- Job: carry and insulate one pole of a rail terminal that joins two wires. 2,000,000 a year.
- Datum, mm: x from the middle, y from one side, z from the underside.
- Flat neighbours touch y = 0 and 5.2.
- Rail: 35 ±0.3 over lips 1 thick, front face z 6, middle x −0.25. Clips on by hand.
- Copper bar: z 16.9 to 17.8, y 0.15 to 4.6; ends rise to z 26.3, outer faces x ±21.15.
- On the bar: a side flange at each upright end, from x ±17.2 outward, y 0.15 to 1.05, z 19.7 to 26.3; a lug for each spring, x ±12.35 to ±13.25, up to z 20.9.
- Two springs, y 1.25 to 4.55: bows of outer radius 2.0 round x ±12.65, z 26.95; up to 50 N upward.
- Two buttons: heads 2.8 x 3.85 at x ±14.15, underside z 33.5, travel 2.3 down, then 100 N.
- From above: wires at x ±18.8, needing 4.8 holes; a 2.0 test tip at x −11.1; jumper pins at x −7.35 and −2.65.
- Indoors; flame class V0.

The bar and springs fill nearly the whole width, so one side stays open and they go in sideways; the neighbour closes it. That also suits injection moulding: the tool parts at the open face, and one slide from the top forms the wire entries, button channels, test hole and jumper shafts.

The resin is unfilled PA6 V0, because the rail latch has to bend 1.3 + 35.3 − 35.2 = 1.4 mm on the widest rail. Its leg is split into two strands to make it softer. The opposite hook is stiff.

Behind the bar the back wall is 0.6 mm. Crush ribs hold the bar down. In each spring's bow stands a boss, with a roof 0.2 mm above the bow, to take the 50 N. A shelf at z 31.2 stops the button: 100 N on 4.95 mm² is 20 MPa.

The foot is cored from both sides to a 1.2 mm web. The wall between the left button and the test hole is only 0.35 mm, and less at the rim, so it needs care in filling.

CAD program (CadQuery, mm):

```python
"""Housing."""

import cadquery as cq
from math import copysign, radians, sin, tan

LENGTH, PITCH, HEIGHT = 48.6, 5.2, 35.3
END, MID = LENGTH / 2, PITCH / 2
DRAFT = 0.5
BACK, BAY_DEEP, CORE_DEEP = 4.6, 4.0, 3.5  # depths of chambers, of bays and pockets, and of small holes
WEB_FRONT, WEB_BACK = 2.0, 3.2  # the foot is cored from the back too
RAIL_X, RAIL_Z, RAIL_RECESS, RAIL_SLOT, HOOK_REACH, CATCH_REACH = -0.25, 6.0, 35.2, 1.2, 1.5, 1.3
RAIL_GRIP = 0.65  # a wedge at the root of the catch keeps the latch sprung against the lip
RAIL_LEFT, RAIL_RIGHT, LIP_Z = RAIL_X - RAIL_RECESS / 2, RAIL_X + RAIL_RECESS / 2, RAIL_Z - RAIL_SLOT
ARCH_X, SOLE_TOP = -0.4, 6.9
LATCH_Z = 12.4
BAR_T = 0.9
BAR_FRONT = 0.15
BAR_Z = 16.9
BAR_TOP = BAR_Z + BAR_T
FLANGE_BACK = BAR_FRONT + BAR_T
CONTACT_X = 20.25
LUG_TOP = 20.9
JUMPER_X = -5.0
BOW_Z = 26.95
BOW_R = 1.7
BUTTON_X = -14.15
HEAD_L = 2.8
BUTTON_FRONT = 0.55
PLAY = 0.2
BUTTON_OUT = BUTTON_X - HEAD_L / 2
BUTTON_IN = BUTTON_X + HEAD_L / 2
BARB_Z = 27.5
CHEEK_T, CHANNEL_FRONT = 0.65, 0.4  # cheek and front wall share the room before the spring
STROKE = 2.3
HEAD_Z = 33.5
STEM_T = 1.1
BARB = 0.45
SHELF_Z = HEAD_Z - STROKE
BUTTON_AT = cq.Vector(BUTTON_X, BUTTON_FRONT + CHEEK_T, HEAD_Z)
ENTRY_X, ENTRY_Y, MOUTH_D, ENTRY_SLOT, ENTRY_SLOT_Z = -18.8, 2.35, 5.1, 2.5, 28.5
ENTRY_D, THROAT_D = 4.8, 3.0  # for the collar of a DIN 46228-4 ferrule of 2.5 mm2, and for the IEC 60947-1 gauge A3
FUNNEL_Z, THROAT_Z = 29.1, 27.3
THROAT = (THROAT_D / 2 - CONTACT_X, FLANGE_BACK + THROAT_D / 2)  # under the entry, flush with upright and side flange
ROOF_Z, CHAMBER_X, DIVIDER_X, DIVIDER_T, BLOCK_X = 26.6, -21.35, -9.9, 0.85, -12.15
SLOT_Z, SLOT_TOP = BAR_Z - 0.04, BAR_TOP + 0.15  # the bar's slot, at the open face
PROBE_X, PROBE_D = -11.1, 2.2
SHAFT_L, SHAFT_TOP, SHAFT_FRONT, SHAFT_WEB, WINDOW_Z = 8.1, 26.4, 0.8, 0.7, 19.1
MARKER_X = 5.05
GRIP_Z, GRIP_PITCH, GRIP_COUNT, GRIP_H = 16.8, 1.2, 9, 0.3
SOCKET_D, SOCKET_LEAD, SOCKET_Z = 1.4, 0.25, 15.0  # for the pegs of an end cover
SOCKETS = [(-21.3, SOCKET_Z, 0), (20.75, SOCKET_Z, 0.9), (11.0, 31.9, 0)]  # x, z, stretch of the oblong
NOTCH_DEEP = 0.7
NOTCHES = [(-16.2, BAR_Z, 5.0), (4.4, BAR_Z, 6.3), (16.0, BAR_Z, 4.8), (13.9, SOLE_TOP, 3.4)]  # x, top of the rib, length
GAP_TAIL_DEEP, CORING_DEEP, LOW_RIB_H = 1.5, 0.9, 0.4
WEB_RIB_Y, BAY_RIB_Y, BOSS_Y, POST_Y, CAP_Y = 1.2, 0.3, 1.7, 0.8, 1.5  # how far each stands behind the open face
BLOCK_Z, BLOCK_TOP, POCKET_Z = 18.8, 21.9, 12.5
CRUSH_X, CRUSH_Y, CRUSH_Z, BOSS_LEAD = DIVIDER_X + DIVIDER_T / 2, 1.0, BAR_TOP - 0.08, 0.3
CORES_TOP = HEIGHT + 4


def flipped(corners, about=0):
    return [(2 * about - x, *rest) for x, *rest in reversed(corners)]


def both(corners, about=0):
    return corners, flipped(corners, about)


def oblong(x0, x1, z0, z1):
    return [(x0, z0), (x1, z0), (x1, z1), (x0, z1)]


GRIP_RIB = [(GRIP_H, -0.4, 0), (0, -0.2, 0.15), (0, 0.1, 0.15), (GRIP_H, 0.55, 0)]
END_FACE = [
    (-END, 15.9), (GRIP_H - END, 16.1),
    *[(x - END, GRIP_Z + k * GRIP_PITCH + z, r) for k in range(GRIP_COUNT) for x, z, r in GRIP_RIB],
    (GRIP_H - END, 27.2), (-END, 27.4), (-24.0, 29.35, 0.3), (-23.4, 29.35, 0.2), (-23.05, 28.75, 0.2), (-22.55, 28.75, 0.2),
    (-21.65, 33.9, 0.3), (-22.2, 34.2, 0.3), (-22.8, 33.6, 0.2), (-23.25, 33.95, 0.2), (-22.9, HEIGHT, 0.5)]
MARKER_GROOVE = [
    (0.15, HEIGHT, 0.2), (-0.1, 33.9, 0.3), (0.3, 33.5, 0.3), (1.45, 34.15, 0.3), (2.15, 33.5, 0.2), (1.8, 32.9, 0.3), (1.85, 32.2, 0.2),
    (4.45, 32.2, 0.2), (4.15, 33.7, 0.5), (4.35, 34.5, 0.2)]
HOOK = [
    (END, 14.2, 4), (23.4, 11.2, 5), (END, 8.2, 4), (END, 5.2, 1.2), (19.3, 0.3, 1.8), (17.0, 0.3, 1.8), (16.05, 3.3, 2),
    (RAIL_RIGHT - HOOK_REACH, LIP_Z, 0.2), (RAIL_RIGHT, LIP_Z), (RAIL_RIGHT, RAIL_Z)]
ARCH = [(10.8, RAIL_Z, 1.0), (10.8, 3.75, 0.3), (10.0, 3.75, 0.3), (ARCH_X, 12.7, 15.5), (-10.8, 3.75, 0.3), (-11.6, 3.75, 0.3), (-11.6, RAIL_Z)]
LATCH = [
    (-15.9, RAIL_Z, 0.7), (-15.05, LATCH_Z, 0.9), (-17.15, LATCH_Z, 0.6), (RAIL_LEFT, RAIL_Z, 0.5), (RAIL_LEFT + RAIL_GRIP, LIP_Z),
    (RAIL_LEFT + CATCH_REACH, LIP_Z, 0.2), (-17.25, 0, 2), (-END, 0, 0.9), (-END, 4.1, 0.7), (-23.3, 4.1), (-21.15, 4.8, 1.0), (-20.4, LATCH_Z, 1.1), (-END, LATCH_Z, 1.2)]
OUTLINE = END_FACE + MARKER_GROOVE + flipped(MARKER_GROOVE, MARKER_X) + flipped(END_FACE) + HOOK + ARCH + LATCH
LATCH_SLOT = [(-19.7, LATCH_Z, 0.6), (-18.2, LATCH_Z, 0.6), (-19.1, 2.8, 0.5), (-17.9, 2.75, 0.55), (-18.1, 1.5, 0.55), (-20.75, 1.5, 0.4)]
TOOL_POCKET = [(-22.95, 1.25, 0.2), (-21.5, 1.25, 0.2), (-21.1, 5.5), (-23.7, 5.5), (-23.7, 4.2), (-22.7, 3.9, 0.6)]
FOOT_CAVITY = [
    (-20.4, 13.5), (-13.85, 13.5, 1.6), (-14.75, SOLE_TOP), (-10.8, SOLE_TOP, 0.4), (-10.8, 5.0), (ARCH_X, 13.4, 16), (10.0, 5.0), (10.0, SOLE_TOP, 1.5),
    (18.3, SOLE_TOP, 0.6), (18.3, 4.1, 0.8), (16.95, 3.7), (17.7, 1.3, 0.9), (18.9, 1.3, 0.9), (23.35, 5.8, 0.4), (23.35, 8.1, 3), (22.5, 11.2, 6),
    (22.95, 13.3), (18.6, 13.3, 1.7), (18.6, 16.0), (0.4, 16.0), (0.4, 11.6, 1.3), (-10.4, 11.6, 1.3), (-10.4, 16.0), (-20.4, 16.0)]
END_GAP = [(-23.3, 16.4), (-22.1, 16.7), (-22.1, 27.1), (-21.3, 27.3), (-22.0, 28.5), (-22.3, 27.95), (-23.3, 27.95, 0.4)]
GAP_TAILS = [[(-23.4, 13.5), (-22.3, 13.5), (-23.1, 15.0, 1.6), (-22.3, 16.6), (-22.3, 17.2), (-23.1, 17.2), (-23.4, 16.0)],
             [(23.4, 14.4), (22.85, 14.4), (22.85, 15.9, 1.2), (22.3, 16.6), (22.3, 17.2), (23.1, 17.2), (23.4, 16.0)]]
CHAMBER = [
    (DIVIDER_X, SLOT_TOP), (DIVIDER_X, BLOCK_Z), (BLOCK_X, BLOCK_Z), (BLOCK_X, BLOCK_TOP), (DIVIDER_X, BLOCK_TOP),
    (DIVIDER_X, 24.0), (-10.5, 24.0, 0.4), (-10.5, 29.15, 2.1), (-14.0, 29.15), (-14.85, BARB_Z),
    (BUTTON_OUT - PLAY, BARB_Z), (BUTTON_OUT - PLAY, ROOF_Z), (CHAMBER_X, ROOF_Z), (CHAMBER_X, SLOT_Z, 0.5)]
BOSS = [(-13.2, 24.9), (-12.15, 24.9), (-10.15, 28.4, 1.4), (-14.1, 28.4, 1.4), (-14.1, 26.1), (-13.2, 26.1)]
POST = [(-16.8, 18.0), (-14.9, 18.0), (-14.9, 22.0), (-16.0, 22.0), (-16.8, 20.9)]
POST_HOLE = [(-16.25, 18.7), (-15.45, 18.7), (-15.45, 21.2), (-15.85, 21.2), (-16.25, 20.65)]
BLOCK_HOLE, LUG_CAP = oblong(-11.5, DIVIDER_X, 19.7, 21.0), oblong(-13.0, BLOCK_X + 0.2, LUG_TOP + 0.1, BLOCK_TOP - 0.1)
BLOCK_BEVEL = [(BLOCK_X - 0.1, 0.6), (BLOCK_X - 0.1, 0), (BLOCK_X + 0.5, 0)]  # in x and y
CRUSH_RIB = [(CRUSH_X - 0.35, SLOT_TOP + 0.1), (CRUSH_X - 0.15, CRUSH_Z), (CRUSH_X + 0.15, CRUSH_Z), (CRUSH_X + 0.35, SLOT_TOP + 0.1)]
BAR_LEAD_IN = oblong(-21, 21, BAR_Z - 0.35, BAR_TOP + 0.45)
WEB_RIB, SOCKET_GAP = oblong(-19.3, -10.2, 14.2, 15.0), oblong(SOCKETS[0][0], -20.2, SOCKET_Z - 0.4, SOCKET_Z + 0.85)
NOSE_TRACK = [(-15.6, 27.2), (-15.6, 23.1), (-14.6, 23.1), (-14.6, 22.4), (-13.4, 22.4), (-13.4, 27.2)]
BAY = [(0.35, BAR_Z + 0.4), (-DIVIDER_X - DIVIDER_T, BAR_Z + 0.4), (-DIVIDER_X - DIVIDER_T, 25.1), (9.7, 25.1), (9.7, 28.5, 2.6), (11.0, 29.45),
       (11.0, 30.1), (9.8, 30.1, 1.4), (9.3, 31.3), (1.2, 31.3, 0.5), (1.2, 32.9), (0.35, 32.9)]
BAY_RIB = [(5.7, 19.4), (6.5, 19.4), (6.5, 28.2), (5.7, 28.2), (5.7, 21.8), (2.9, 21.8), (2.9, 20.7), (5.7, 20.7, 0.4)]
BAY_RIB_BEVEL = [(2.8, 0.9), (2.8, 0), (3.5, 0)]  # in x and y
BAY_RIB_RAMP = [(0, 27.4), (1.3, 28.3), (0, 28.3)]  # in y and z
LOW_RIBS = [oblong(0, 3.2, 20.8, 21.7), oblong(5.8, 6.4, 28.0, 31.6)]
CORING_SLOT = [(-11.5, 34.3, 0.2), (-11.5, 29.5, 0.2), (-10.1, 29.5, 0.6), (-10.1, 25.5, 0.2), (-9.5, 25.5, 0.2), (-9.5, 30.35, 0.5),
               (-10.5, 30.35, 0.3), (-10.5, 34.3, 0.2)]


def outline(plane, origin, corners, inset=0):
    """A wire through these corners, each rounded to its radius, with all sides moved inward by the inset."""
    points, ends = [cq.Vector(*c[:2]) for c in corners], []
    area = sum(a.cross(b).z for a, b in zip(points, points[1:] + points[:1]))
    inset *= copysign(1, area)
    for k, point in enumerate(points):
        back, on = (points[k - 1] - point).normalized(), (points[(k + 1) % len(points)] - point).normalized()
        lean = on.cross(back).z
        corner = point + (back + on) * (inset / lean)
        radius = sum(corners[k][2:])
        if radius:
            radius -= inset * copysign(1, lean)
            half = back.getAngle(on) / 2
            run = radius / tan(half)
            middle = corner + (back + on).normalized() * (radius / sin(half) - radius)
            ends.append((corner + back * run, middle, corner + on * run))
        else:
            ends.append((corner,))
    wire = cq.Workplane(plane, origin=origin).moveTo(ends[-1][-1].x, ends[-1][-1].y)
    for start, *arc in ends:
        wire = wire.lineTo(start.x, start.y)
        if arc:
            wire = wire.threePointArc(*arc)
    return wire.close().val()


def ruled(sections):
    """A solid with straight sides between two wires that match edge by edge."""
    return cq.Solid.makeLoft(sections, True)


def prism(corners, start, end, taper=DRAFT):
    """An outline in x and z, drawn from one depth to another and narrowing as it goes."""
    inset = abs(end - start) * tan(radians(taper))
    return ruled([outline("XZ", (0, start, 0), corners), outline("XZ", (0, end, 0), corners, inset)])


def column(corners, start, end, taper=0):
    """An outline in x and y, drawn from one height to another."""
    inset = abs(end - start) * tan(radians(taper))
    return ruled([outline("XY", (0, 0, start), corners), outline("XY", (0, 0, end), corners, inset)])


def beam(corners, start, end):
    """An outline in y and z, drawn along the block."""
    return ruled([outline("YZ", (x, 0, 0), corners) for x in (start, end)])


def bore(x, y, steps):
    """A round core that stands upright, from (diameter, z) pairs."""
    profile = [(0, steps[0][1]), *[(d / 2, z) for d, z in steps], (0, steps[-1][1])]
    return cq.Workplane("XZ", origin=(x, y, 0)).polyline(profile).close().revolve(360, (0, 0, 0), (0, 1, 0)).val()


def top_cores():
    """The rooms that open upward: wire entries, button channels, probe hole and jumper shafts."""
    entry_top = ENTRY_D + 2 * (HEIGHT - FUNNEL_Z) * tan(radians(DRAFT))
    # wire entry, its funnel and its slot in the open face
    funnel = cq.Solid.makeLoft([
        cq.Wire.makeCircle(d / 2, cq.Vector(*at, z), cq.Vector(0, 0, 1))
        for z, at, d in ((FUNNEL_Z, (ENTRY_X, ENTRY_Y), ENTRY_D), (THROAT_Z, THROAT, THROAT_D), (ROOF_Z - 0.2, THROAT, THROAT_D - 0.05))], True)
    entry = bore(ENTRY_X, ENTRY_Y, [(ENTRY_D, FUNNEL_Z), (entry_top, HEIGHT - 0.6), (MOUTH_D, HEIGHT + 0.05), (MOUTH_D, CORES_TOP)])
    edge = ENTRY_X - ENTRY_SLOT / 2
    side = [(edge - 0.5, CORES_TOP), (edge - 0.5, HEIGHT + 0.1), (edge - 0.03, HEIGHT - 0.3, 0.5), (edge + 0.03, ENTRY_SLOT_Z, 0.5)]
    clamp = funnel.fuse(entry).fuse(prism(side + flipped(side, ENTRY_X), -1, ENTRY_Y, 0)).clean()

    room = oblong(BUTTON_OUT - PLAY, BUTTON_IN + PLAY, CHANNEL_FRONT, BACK)
    channel = column(room, HEIGHT, BARB_Z - 0.1, DRAFT).fuse(column(room, HEIGHT, CORES_TOP))
    # shelf that stops the head, guides the stem and leaves the cheek free, and ramped rib that the barb snaps under
    shelf = oblong(BUTTON_OUT + STEM_T + 0.05, 0, BUTTON_AT.y + PLAY, PITCH)
    channel = channel.cut(column(shelf, SHELF_Z, ROOF_Z - 1, -DRAFT))
    rib = BUTTON_OUT + BARB
    channel = channel.cut(
        prism([(rib - 1, ROOF_Z - 1), (rib + 0.03, ROOF_Z - 1), (rib, BARB_Z + 0.6), (rib - 1, BARB_Z + 2.6)], 0, BUTTON_AT.y - 0.1, 0)).clean()

    cores = clamp.fuse(channel).clean()
    cores = cores.fuse(cores.mirror("YZ"))
    probe = bore(PROBE_X, MID, [(PROBE_D - 0.15, BOW_Z + BOW_R - 0.15), (PROBE_D, HEIGHT - 0.3), (PROBE_D + 0.2, HEIGHT + 0.05), (PROBE_D + 0.2, CORES_TOP)])
    edge = JUMPER_X - SHAFT_L / 2
    side = [(edge - 0.3, CORES_TOP), (edge - 0.3, HEIGHT + 0.1), (edge - 0.07, HEIGHT - 1.4), (edge, SHAFT_TOP)]
    cores = cores.fuse(
        probe, prism(side + flipped(side, JUMPER_X), -1, PITCH + 1, 0),
        column(oblong(edge, edge + SHAFT_L, SHAFT_FRONT, BACK), SHAFT_TOP, BAR_TOP - 0.2, DRAFT))
    web = column(oblong(JUMPER_X - SHAFT_WEB / 2, JUMPER_X + SHAFT_WEB / 2, 0, PITCH), SHAFT_TOP - 2, BAR_Z, -DRAFT)
    return cores.cut(web).clean()


def socket(x, z, stretch):
    """A round or oblong hole in the open face, with its lead-in."""
    cores = []
    for d, deep, taper in (SOCKET_D, CORE_DEEP, DRAFT), (SOCKET_D + 2 * SOCKET_LEAD, SOCKET_LEAD + 0.1, 45):
        mouths = []
        for y, width in (0, d), (deep, d - 2 * deep * tan(radians(taper))):
            plane = cq.Workplane("XZ", origin=(x, y, z))
            mouths.append((plane.slot2D(width + stretch, width) if stretch else plane.circle(width / 2)).val())
        cores.append(ruled(mouths))
    return cores[0].fuse(cores[1]).clean()


def jumper_openings():
    """For each jumper shaft, a pocket under the bar and a bevelled window over it."""
    left, right = JUMPER_X - SHAFT_L / 2, JUMPER_X - SHAFT_WEB / 2
    openings = prism(oblong(left - 0.5, right - 0.05, POCKET_Z, BAR_Z + 0.2), 0, BACK - 0.1).fuse(
        prism(oblong(left + 0.1, right - 0.1, BAR_TOP - 0.2, WINDOW_Z), 0, SHAFT_FRONT + 0.3),
        beam([(0, WINDOW_Z - 0.3), (0.4, WINDOW_Z - 0.3), (0, WINDOW_Z + 1.1)], left + 0.15, right - 0.15))
    return openings.fuse(openings.mirror("YZ", (JUMPER_X, 0, 0))).clean()


def notch(x, top, length):
    side = [(x - length / 2, 0), (x - length / 2 + NOTCH_DEEP, NOTCH_DEEP)]
    return column(side + flipped(side, x), top + 0.2, top - 1.1)


def boss(corners):
    """The post in a spring's bow, with its lead-in."""
    return cq.Workplane(obj=prism(corners, BACK, BOSS_Y)).faces("<Y").edges().chamfer(BOSS_LEAD).val()


housing = prism(OUTLINE, 0, PITCH)
# latch, foot, double end walls, empty bay and clamp chambers, with the slot for the bar between them
housing = housing.cut(
    prism(LATCH_SLOT, PITCH, 0), prism(TOOL_POCKET, 0, BAY_DEEP),
    prism(FOOT_CAVITY, 0, WEB_FRONT), prism(FOOT_CAVITY, PITCH, WEB_BACK),
    *[prism(gap, 0, BAY_DEEP) for gap in both(END_GAP)], *[prism(tail, 0, GAP_TAIL_DEEP) for tail in GAP_TAILS],
    prism(BAY, 0, BAY_DEEP), prism(CORING_SLOT, 0, CORING_DEEP), prism(CHAMBER + flipped(CHAMBER), 0, BACK),
    *[prism(track, BACK - 0.1, BACK + 0.1, 0) for track in both(NOSE_TRACK)]).clean()
# ribs, bosses in the bows, stop posts, caps over the lugs and crush ribs
housing = housing.fuse(
    prism(WEB_RIB, WEB_FRONT, WEB_RIB_Y), prism(BAY_RIB, BAY_DEEP, BAY_RIB_Y),
    *[prism(rib, BAY_DEEP, BAY_DEEP - LOW_RIB_H) for rib in LOW_RIBS],
    *[boss(corners) for corners in both(BOSS)], *[prism(post, BACK, POST_Y) for post in both(POST)],
    *[prism(cap, BACK, CAP_Y) for cap in both(LUG_CAP)], *[prism(rib, BACK, CRUSH_Y) for rib in both(CRUSH_RIB)]).clean()
# lead-ins, coring holes, notches in the ribs, jumper openings and sockets
housing = housing.cut(
    prism(BAR_LEAD_IN, 0, 0.5, 40), *[column(bevel, BLOCK_Z - 0.1, BLOCK_TOP + 0.1) for bevel in both(BLOCK_BEVEL)],
    column(BAY_RIB_BEVEL, 20, 22), beam(BAY_RIB_RAMP, 5, 7),
    *[prism(hole, 0, CORE_DEEP) for hole in both(POST_HOLE) + both(BLOCK_HOLE)],
    *[notch(*place) for place in NOTCHES], jumper_openings(),
    *[socket(*place) for place in SOCKETS], prism(SOCKET_GAP, 0, WEB_FRONT - 0.1)).clean()
housing = housing.cut(top_cores()).clean()

result = cq.Workplane(obj=housing)
```
